Each valve room in the pump's brass head is closed by a screwed plug, which mechanics remove to change the valve. Heights are from the head's outer face. The room has a smooth 38.5 mm seat for a 33 x 3 O-ring, 4.15 mm deep, then an M36 x 1.5 thread down to 23 mm. A stiff spring, 19.5 mm outside, holds the valve down with 297 N; its upper end must rest 2 mm below the face. Water at 138 bar pushes outward on the full 38.5 mm, pulsing 24 times a second in some rooms. The rooms are 53 mm apart in a row, and spray reaches the outside. The yearly number is 18,000.

Pressure pushes on this plug with 13.8 MPa x 1,164 mm² = 16 kN, so the thread decides its length. A 20 mm shank gives nearly ten full turns, and with half the thread's height solid they shear at about 20 MPa.

At 18,000 a year a hot forging in CW617N brass pays. The rim, thread and pocket are turned, and the plug is chrome plated against spray. The hexagon is forged, 36 mm across flats, with a drafted recess in its top that saves metal.

The 52 mm flange stops on the head and leaves 1 mm to the next plug. Below it a 33.8 mm neck gives the O-ring a squeeze of 22%.

A 20 mm pocket, bored from below, takes the spring and ends 2 mm under the face. Between it and the recess 9 mm of brass remain, ample over a 20 mm span.

The model, in OpenSCAD:

```openscad
// Valve plug.

$fn = 96;

M36_FINE = [36, 1.5, 34.5];  // ten turns hold the plug's 16 kN at 20 MPa
GROOVE_W = 4.15;
NECK_D = 33.8;
PLUG_L = 20;
PLUG_BORE = 20;
PLUG_FLOOR = -2;
PLUG_D = 52;
PLUG_T = 6;
PLUG_AF = 36;
PLUG_H = 17.5;
eps = 0.01;

// A solid of revolution about z, from corners [diameter, z].
module turned(corners) {
    rotate_extrude()
        polygon([for (c = corners) [c[0] / 2, c[1]]]);
}

// The plug's turned outline below z = 0: the O-ring neck, the thread and the end.
function thread_turning(thread, neck, length) =
    let (d = thread[0], pitch = thread[1], neck_d = neck[0], neck_l = neck[1])
    [
        [neck_d, 0],
        [neck_d, -neck_l],
        [d, -neck_l],
        [d, 0.8 * pitch - length],
        [d - 1.6 * pitch, -length]
    ];

// A hexagon on z = 0, its corners chamfered at 30 degrees.
module hex_head(af, height, taper = 0) {
    intersection() {
        linear_extrude(height, scale = 1 - 2 * height * tan(taper) / af)
            circle(d = af / cos(30), $fn = 6);
        turned([
            [0, -eps],
            [1.25 * af, -eps],
            [1.25 * af, height - 0.09 * af],
            [0.94 * af, height],
            [0, height]
        ]);
    }
}

// A tapered pocket from diameter d1 at z1 up to d2 at z2, its floor edge rounded by r.
module tapered_pocket(d1, z1, d2, z2, r) {
    draft = atan((d2 - d1) / 2 / (z2 - z1));
    arc_x = d1 / 2 - r * tan(45 - draft / 2);
    steps = 24;
    turned([
        [0, z2],
        [d2, z2],
        for (i = [0:steps])
            let (a = -draft - (90 - draft) * i / steps)
            [2 * (arc_x + r * cos(a)), z1 + r + r * sin(a)],
        [0, z1]
    ]);
}

difference() {
    union() {
        // flange, neck and thread
        turned([
            [0, PLUG_T],
            [PLUG_D, PLUG_T],
            [PLUG_D, 0.4],
            [PLUG_D - 0.8, 0],
            each thread_turning(M36_FINE, [NECK_D, GROOVE_W], PLUG_L),
            [0, -PLUG_L]
        ]);

        // forged head with its tapered pocket
        translate([0, 0, PLUG_T])
            hex_head(PLUG_AF + 0.3, PLUG_H - PLUG_T, 1.5);
    }
    tapered_pocket(20, PLUG_T + 1, 24, PLUG_H + 1, 4);

    // bore from the threaded end
    translate([0, 0, -PLUG_L - eps])
        cylinder(d = PLUG_BORE, h = PLUG_L + PLUG_FLOOR + eps);
}
```
